The autopilot of a quadcopter, 54 x 39 mm and 39 g, sits on a foam pad of 48 x 34 mm that needs something to stick to. The deck below is pocketed and offers only four raised bosses with M2 threads, on a rectangle of 64 x 42 mm. Take its centre as the datum, with x along the long side.

A satellite receiver starts at x 36. The radios stand off the corners; the nearest has its own corner at x 34.5, y 24. Screw heads are 3.8 mm across and must stay clear of the pad. In a hard landing the aircraft stops at about 200 m/s², which makes 8 N of the autopilot. Keep it light, since the aircraft is short of weight. It is under a canopy, out of direct rain. 300 a year.

A flat plate that spans the four bosses does the job, so I cut it by laser from 1.21 mm 6061-T6; nothing needs bending or a tool. It measures 71 x 49 mm. The corners are rounded by 3.5 mm, concentric with the screw holes, and so pass the nearest radio by at least 0.4 mm.

Four windows of 23.5 x 15.5 mm take out weight and leave a cross of bars, 6 and 7 mm wide, inside a rim. The pad ends over the windows, so it sticks to the cross alone, about 480 mm², and the rim stays free for the screw heads.

If the long bar alone took the landing's 8 N over its 54 mm, the moment would be 8 x 54 / 4 = 108 N mm. On 6 x 1.21² / 6 = 1.46 mm³ that is 74 MPa, well within the alloy's strength.

The model, in build123d:

```python
"""Autopilot tray."""

from build123d import *

M2_CLEAR = 2.2
POST_X = 64.5
DECK_RIB_XS = (-97, -POST_X, -32, 32, POST_X)
DECK_RIB_Y = 21
TRAY_HOLES, TRAY_SIZE, TRAY_T = (2 * DECK_RIB_XS[3], 2 * DECK_RIB_Y), (71, 49), 1.21


def grid(size):
    return [(i * size[0] / 2, j * size[1] / 2) for i in (-1, 1) for j in (-1, 1)]


with BuildPart() as tray:
    with BuildSketch():
        RectangleRounded(*TRAY_SIZE, 3.5)
        with GridLocations(TRAY_SIZE[0] / 2 - 5, TRAY_SIZE[1] / 2 - 3, 2, 2):
            RectangleRounded(TRAY_SIZE[0] / 2 - 12, TRAY_SIZE[1] / 2 - 9, 3, mode=Mode.SUBTRACT)
        with Locations(*grid(TRAY_HOLES)):
            Circle(M2_CLEAR / 2, mode=Mode.SUBTRACT)
    extrude(amount=TRAY_T)

result = tray.part
```
